You have the lower plate of a two-blade drone rotor. It joins both blades to the motor.

Datum: shaft axis, on the motor's seat; z up, in mm. The seat has M5 threads at x ±14, y ±9. A 15 mm shaft passes through, and its circlip groove begins at z 12, where the plate must end. At x ±43 the blades turn on 14 mm bushings with 29 mm washers, all resting on the plate's top. The bolts come from above through a second plate. Each has a 9.94 mm shoulder down to z 9.65, then an M8 thread down to z 0.15.

At peak thrust each blade pulls outward with 4.0 kN at z 19.5 and lifts 150 N, centred 470 mm beyond its pivot. This repeats every flight, in spray and dust. 80,000 are needed each year.

Lift sets the section more than the outward pull does. At the M5 holes its moment is 150 x 0.50 = 75 N m, and between them the two blades' moments meet across the shaft hole, where the plate is weakest. The 12 mm height is fixed, and a width of about 36 mm leaves 21 mm beside that hole. The section modulus is then 21 x 12² / 6 = 504 mm³: 149 MPa, if the motor's seat takes no share. The pull adds 4,000 / 252 = 16 MPa, and bends against the lift. That stays below 6061-T6's yield of about 240 MPa, even without the upper plate's help. Its fatigue strength is only about 97 MPa, but lift and pull rise together with the rotor's speed. The pull acts 13.5 mm above the plate's middle, and so takes 4,000 x 0.0135 = 54 N m off the lift's 75. The 21 N m left give 42 MPa, or 58 MPa with the pull's 16.

The load repeats, so I forge the plate, which avoids a casting's pores. Both faces are then cut flat, the holes drilled and the whole anodised.

The plate is 116 mm long. Its rounded ends just carry the 29 mm washers, and material beyond them would only add mass. A 10 mm recess, 3 mm deep, holds each bolt's shoulder, so the shoulder takes the side load. The M8 thread below it has 9 mm to grip.

CAD program (build123d, mm):

```python
"""Blade clamp."""

import math
from collections import namedtuple
from build123d import *

CUT = Mode.SUBTRACT
DOWN = (0, 0, -1)
SIDES = (1, -1)
PITCH = {3: 0.5, 4: 0.7, 5: 0.8, 6: 1, 8: 1.25, 10: 1.5, 12: 1}
Bore = namedtuple("Bore", "at along d depth kind", defaults=["drill"])  # kind: drill, ream, tap (through) or blind (tapped)


def tan(angle):
    return math.tan(math.radians(angle))


def both(half):
    """A whole outline from its +x half."""
    return [*half, *((-p[0], *p[1:]) for p in reversed(half))]


SHAFT_D = 15
CLAMP_SCREWS = [(x, y) for x in (-14, 14) for y in (-9, 9)]
BLADE_PIVOT = 43
CLAMP_T = 12
BOLT_D = 10


def moved_in(points, by):
    """The outline with its sides moved inward; side k ends at corner k."""
    count = len(points)
    by = by if isinstance(by, list) else [by] * count
    corners = [Vector(p[0], p[1]) for p in points]
    hand = math.copysign(1, sum(corners[k - 1].cross(corners[k]).Z for k in range(count)))
    normals = [Vector(0, 0, hand).cross(corners[k] - corners[k - 1]).normalized() for k in range(count)]
    moved = []
    for k, corner in enumerate(corners):
        a, b, da, db = normals[k], normals[(k + 1) % count], by[k], by[(k + 1) % count]
        turn = a.cross(b).Z
        moved.append((corner.X + (da * b.Y - db * a.Y) / turn, corner.Y + (db * a.X - da * b.X) / turn, turn * hand > 0))
    return moved


def outline(points, r=0, z=0, inset=0, on=Location()):
    """A sketch through corners (x, y) or (x, y, radius), drawn in by inset."""
    moved, path, edges = moved_in(points, inset), [], []
    corners = [Vector(x, y, z) for x, y, _ in moved]
    for k, corner in enumerate(corners):
        radius = points[k][2] if len(points[k]) > 2 else r
        if not radius:
            path.append([corner])
            continue
        radius = max(radius - (inset if moved[k][2] else -inset), 0.3)
        a, b = (corners[k - 1] - corner).normalized(), (corners[(k + 1) % len(corners)] - corner).normalized()
        half = math.radians(a.get_angle(b)) / 2
        path.append([corner + a * (radius / math.tan(half)), corner + (a + b).normalized() * (radius / math.sin(half) - radius), corner + b * (radius / math.tan(half))])
    for k, corner in enumerate(path):
        edges.append(Edge.make_line(path[k - 1][-1], corner[0]))
        if len(corner) > 1:
            edges.append(Edge.make_three_point_arc(*corner))
    return on * Face(Wire(edges))


def pad(points, z0, z1, r=0, draft=0, inset=0, on=Location(), mode=Mode.ADD):
    """An extrusion from z0 to z1 that narrows by its draft."""
    sketch = outline(points, r, z0, inset, on)
    if draft:
        return loft([sketch, outline(points, r, z1, inset + abs(z1 - z0) * tan(draft), on)], ruled=True, mode=mode)
    return extrude(sketch, abs(z1 - z0), dir=Plane(on).z_dir * (z1 - z0), mode=mode)


def tap_drill_depth(hole):
    return hole.depth + 2 * PITCH[hole.d]


def drilled(holes):
    """Machined holes; a blind thread ends in its tap drill's point."""
    tools = []
    for hole in holes:
        r, profile = hole.d / 2, [(0, hole.depth)]
        if hole.kind == "blind":
            core, deep = r - PITCH[hole.d] / 2, tap_drill_depth(hole)
            profile = [(core, hole.depth), (core, deep), (0, deep + 0.6 * core)]
        face = outline([(0, -1), (r, -1), (r, hole.depth), *profile], on=Plane(hole.at, z_dir=hole.along).location * Rot(90, 0, 0))
        tools.append(Solid.revolve(face, 360, Axis(hole.at, hole.along)))
    add(tools, mode=CUT)


CLAMP_PLAN = both([(20, -18, 30), (BLADE_PIVOT + 15, -14.5, 14), (BLADE_PIVOT + 15, 14.5, 14), (20, 18, 30)])
CLAMP_HOLES = [Bore((0, 0, CLAMP_T), DOWN, SHAFT_D + 0.1, CLAMP_T + 1, "ream"), *(Bore((*p, CLAMP_T), DOWN, 5.3, CLAMP_T + 1) for p in CLAMP_SCREWS),
               *(Bore((s * BLADE_PIVOT, 0, CLAMP_T), DOWN, BOLT_D, 3) for s in SIDES),  # locates the bolts' shoulders
               *(Bore((s * BLADE_PIVOT, 0, CLAMP_T), DOWN, 8, CLAMP_T + 1, "tap") for s in SIDES)]
FORGE_STOCK = 1
machined = True
plan = CLAMP_PLAN
thickness = CLAMP_T
holes = CLAMP_HOLES
machined = machined

stock = 0 if machined else FORGE_STOCK
with BuildPart() as plate:
    pad(plan, thickness / 2, thickness + stock, draft=5)
    pad(plan, thickness / 2, -stock, draft=5)
    if machined:
        drilled(holes)

result = plate.part
```
